- A toy dog's rear body hangs on a free vertical hinge and swings 18° each way when the dog steers. This part brings it back to straight, and holds it there when the dog reverses.
- Datum: hinge axis.
- Hinge peg: 4 mm across. Along it there are 3.6 mm free between a seat on the front body and a screw's 6 mm flange.
- Front body: a post centred 5.4 mm behind the axis. Rear body: a post centred 11 mm behind it. Both are 2.2 mm long and 4.4 mm wide, and rise past the free space.
- Torque wanted: about 20 N mm before the hinge gives way, and well under the 115 N mm that steering can supply at full swing.
- Indoors, dry; many thousand swings.
- Yearly need: 100,000.

Two posts in line behind a hinge suit a hairpin: one leg on each side of both posts. When the rear post swings out it takes one leg along, while the front post holds the other. One spring then centres both ways, with a small dead zone. The coil has 0.25 mm of play each way on its peg, so the spring can tilt about the front post until the peg stops it: 0.25 × 5.6/(5.4 × 11) = 0.024 rad, or 1.4° of swing each way. The 0.1 mm by which the posts are narrower than the gap adds a little. That is slight beside the 18° of steering.

I coil it from 0.7 mm spring steel wire, 5.2 mm mean diameter, which leaves a 4.5 mm bore on the 4 mm peg. Three and a half turns bring the legs out on opposite sides. At 0.75 mm pitch the coil is 3.3 mm high and fits the 3.6 mm space.

The rate is 206,000 × 0.7⁴/(64 × 5.2 × 3.5) = 42 N mm per radian. Wound 30° further than it sits, it presses with 22 N mm, or about 20 with the give of the legs. At full swing that grows to some 32 N mm, far below the steering torque.

The legs are 14 mm long, so they reach past the rear post, which ends at 12.1 mm.

The part in CadQuery (millimetres):

```python
"""Waist spring. A hairpin: its legs lie on both sides of the chest's and the rump's post, and press them into line. A screw's flange lies over its coil, and keeps it on its peg. Drawn as fitted, with its legs parallel: it is to be wound so that they cross at 30 degrees when free."""

import cadquery as cq

HAIRPIN_R = 2.6
HAIRPIN_WIRE = 0.7
HAIRPIN_PITCH = 0.75
HAIRPIN_TURNS = 3.5
HAIRPIN_LEG = 14
X = cq.Vector(1, 0, 0)

rise = HAIRPIN_TURNS * HAIRPIN_PITCH
coil = (
    cq.Wire.makeHelix(HAIRPIN_PITCH, rise, HAIRPIN_R)
    .rotate(cq.Vector(0, 0, 0), cq.Vector(0, 0, 1), -90)
    .Edges()[0]
)
start, end = coil.startPoint(), coil.endPoint()
wire = cq.Wire.assembleEdges(
    [
        cq.Edge.makeLine(start - X * HAIRPIN_LEG, start),
        coil,
        cq.Edge.makeLine(end, end - X * HAIRPIN_LEG),
    ]
)
spring = (
    cq.Workplane("YZ", origin=(start - X * HAIRPIN_LEG).toTuple())
    .circle(HAIRPIN_WIRE / 2)
    .sweep(wire, transition="transformed")
)

result = spring
```
